- Body of a pocket pencil: the hand holds it while the other hand turns the rear cap. Glossy dark green; 100,000 a year.
- Datum: its front face, z = 0, rearward.
- Front: a ring of 6.8 mm diameter seats on this face, with a sleeve of 4.75 mm reaching in 1.2 mm.
- A collar enters from the rear and is drawn forward. Its M4 nose passes through. Its hexagon, 5 mm across flats with corners turned to 5.6 and 2.5 mm long, must seat at z = 3 and not turn.
- Behind it come a spring of 5.9 mm (z = 5.5 to 9.5), then a turning tube of 5.5 to 6 mm.
- A turning journal of 7 mm needs a bearing from z = 53.4 to the rear end at z = 61.
- The cap, bore 11.0 and outside 11.8 mm, turns on the barrel from z = 51 back and stops on its rear end.
- Worst load: 20 N sideways, 17 mm ahead of z = 0.

Gloss, colour and a long shaped body at this volume point to injection moulded acrylic.

The bore opens from 6.2 mm behind the hexagon to 7.3 mm at the rear. That taper lets the core pin out, and still leaves the 7 mm journal only 0.15 to 0.3 mm of play.

The cap needs a true cylinder, so the spigot is 10.85 mm across without draft, formed by splits. It starts at 50.8 mm, which keeps the shoulder 0.2 mm clear of the cap's mouth. Ahead of it the outside falls from 11.2 mm at 0.6 degrees, then curves down to 6.9 mm to meet the ring.

The hexagonal socket has 0.1 mm of play, so nothing is pressed into the acrylic; the collar clamps it endwise and loads the socket's flats only when its M4 thread is tightened or the cap is turned. The wall is thinnest, about 1 mm, around the ring's sleeve and at the hexagon's corners. At the sleeve the side load gives 340 N mm, over a section modulus of 24 mm³: 14 MPa.

The part in FreeCAD (millimetres):

```python
"""Barrel."""

import math
import FreeCAD as App
import Part
from FreeCAD import Vector

EDGE, PLAY = 0.15, 0.1  # edge break; clearance of a running or slip fit
DRAFT = 0.6  # degrees on moulded faces
SLOPE = math.tan(math.radians(DRAFT))
CONE_L = 16.3
BAND_L = 0.7
THREAD_D = 4
LINER_D, LINER_L, LINER_BORE = 4.75, 1.9, THREAD_D + PLAY
BARREL_AT = CONE_L + BAND_L
BARREL_L, NOSE_D, BARREL_D, BELLY_L = 50.8, 6.9, 11.2, 24
SPIGOT_D, SPIGOT_L = 10.85, 10.2  # a true cylinder that the cap runs on
BORE_FRONT, BORE_REAR = 6.2, 7.3  # the rear end is the bearing of the drive bush
SHOULDER_AT = 20
HEX_AF = 5
HEX_D = 5.6
HEX_L = 2.5
BRAKE_AT = SHOULDER_AT + HEX_L


def round_bar(d, z0, z1):
    return Part.makeCylinder(d / 2, z1 - z0, Vector(0, 0, z0))


def taper(d0, d1, z0, z1):
    return Part.makeCone(d0 / 2, d1 / 2, z1 - z0, Vector(0, 0, z0))


def hexagon(z0, z1, play=0):
    r = (HEX_AF + play) / math.cos(math.pi / 6) / 2
    angles = [math.radians(60 * i) for i in range(6)]
    corners = [Vector(r * math.cos(a), r * math.sin(a), z0) for a in angles]
    bar = Part.Face(Part.makePolygon(corners + corners[:1])).extrude(Vector(0, 0, z1 - z0))
    return bar.common(round_bar(HEX_D + play, z0, z1))


end, seat = BARREL_L + SPIGOT_L, BRAKE_AT - BARREL_AT

# the belly arc runs on tangent from the drafted line to the nose
rim = Vector(BARREL_D / 2, 0, BARREL_L)
belly = Vector(BARREL_D / 2 - SLOPE * (BARREL_L - BELLY_L), 0, BELLY_L)
nose = Vector(NOSE_D / 2, 0, 0)
chord, inward = nose - belly, Vector(-1, 0, SLOPE)
centre = belly + inward * (chord.dot(chord) / (2 * chord.dot(inward)))
to_middle = (belly + nose) * 0.5 - centre
middle = centre + to_middle * ((belly - centre).Length / to_middle.Length)

profile = Part.Wire([
    Part.makeLine(rim, belly),
    Part.Arc(belly, middle, nose).toShape(),
    Part.makeLine(nose, Vector(LINER_BORE / 2, 0, 0)),
    Part.makeLine(Vector(LINER_BORE / 2, 0, 0), Vector(LINER_BORE / 2, 0, end)),
    Part.makeLine(Vector(LINER_BORE / 2, 0, end), Vector(SPIGOT_D / 2, 0, end)),
    Part.makeLine(Vector(SPIGOT_D / 2, 0, end), Vector(SPIGOT_D / 2, 0, BARREL_L)),
    Part.makeLine(Vector(SPIGOT_D / 2, 0, BARREL_L), rim),
])
barrel = Part.Face(profile).revolve(Vector(0, 0, 0), Vector(0, 0, 1), 360)
barrel = barrel.cut(round_bar(LINER_D + PLAY, 0, LINER_L - BAND_L + 2 * PLAY))
barrel = barrel.cut(hexagon(SHOULDER_AT - BARREL_AT, seat, PLAY))
barrel = barrel.cut(taper(HEX_AF, BORE_FRONT, seat - 4 * EDGE, seat))
barrel = barrel.cut(taper(BORE_FRONT, BORE_REAR, seat, end))

result = barrel
Part.show(result)
```
